A latch lever lies along a drone's arm and must not open by accident. We want the sliding bolt inside it. Datum: the arm's end face, measured back into the lever.

The arm has a hole 6.6 mm wide and 7 mm deep. The lever's bore is 8.5 mm and starts 1 mm behind the face. A 4 mm cross pin, its centre 13 mm behind the face at rest, is the finger trigger; its slot allows 6 mm of travel. A spring of 7.5 mm outside diameter pushes from 18 mm behind the face with 7 to 13 N. When the lever closes, the bolt meets a ramp of about 45 degrees on the arm and must ride over it unaided. If someone pulls the lever's tip with 100 N, the bolt takes 175 N sideways. Rain and grit get in. 800 a year.

Grit and rain in a sliding fit call for stainless steel. I turn the bolt from 303, which cuts easily, and passivate it.

The body is 8.3 mm, 0.2 mm under its bore. The nose is 6 mm and reaches 4 mm into the arm's hole. Its first 2 mm are a 45 degree cone that rides up the ramp, and the next 2 mm are full diameter and do the locking. The 175 N give 6.2 MPa in shear and 15 MPa on the hole's edge. Drawn back by 6 mm, the tip stands 2 mm clear of the arm.

From the tip to the spring's seat the bolt is 22 mm long. The trigger pin's hole crosses it 17 mm from the tip and is reamed 0.03 mm under size, so the pin is a press fit and needs no clip.

CAD program (OpenSCAD, mm):

```openscad
// Safety catch. z runs from its tip back into the lever; at rest the arm's end face is at z = 4.

$fn = 96;

PRESS = 0.03;
CATCH_BORE = 8.5;
CATCH_NOSE = 6;
CATCH_CHAMFER = 2;
CATCH_FROM = 114;
CATCH_L = 22;
TRIGGER_X = 131;
TRIGGER_D = 4;
CATCH = [
    [CATCH_NOSE - 2 * CATCH_CHAMFER, 0],
    [CATCH_NOSE, CATCH_CHAMFER],
    [CATCH_NOSE, 6.5],
    [CATCH_BORE - 1, 6.5],
    [CATCH_BORE - 0.2, 6.9],
    [CATCH_BORE - 0.2, CATCH_L]
];

// Revolves a (diameter, z) profile about z.
module turned(outside) {
    rotate_extrude()
        polygon(concat(
            [[0, outside[0][1]]],
            [for (p = outside) [p[0] / 2, p[1]]],
            [[0, outside[len(outside) - 1][1]]]
        ));
}

difference() {
    turned(CATCH);
    translate([0, CATCH_BORE / 2, TRIGGER_X - CATCH_FROM])
        rotate([90, 0, 0])
            cylinder(d = TRIGGER_D - PRESS, h = CATCH_BORE);
}
```
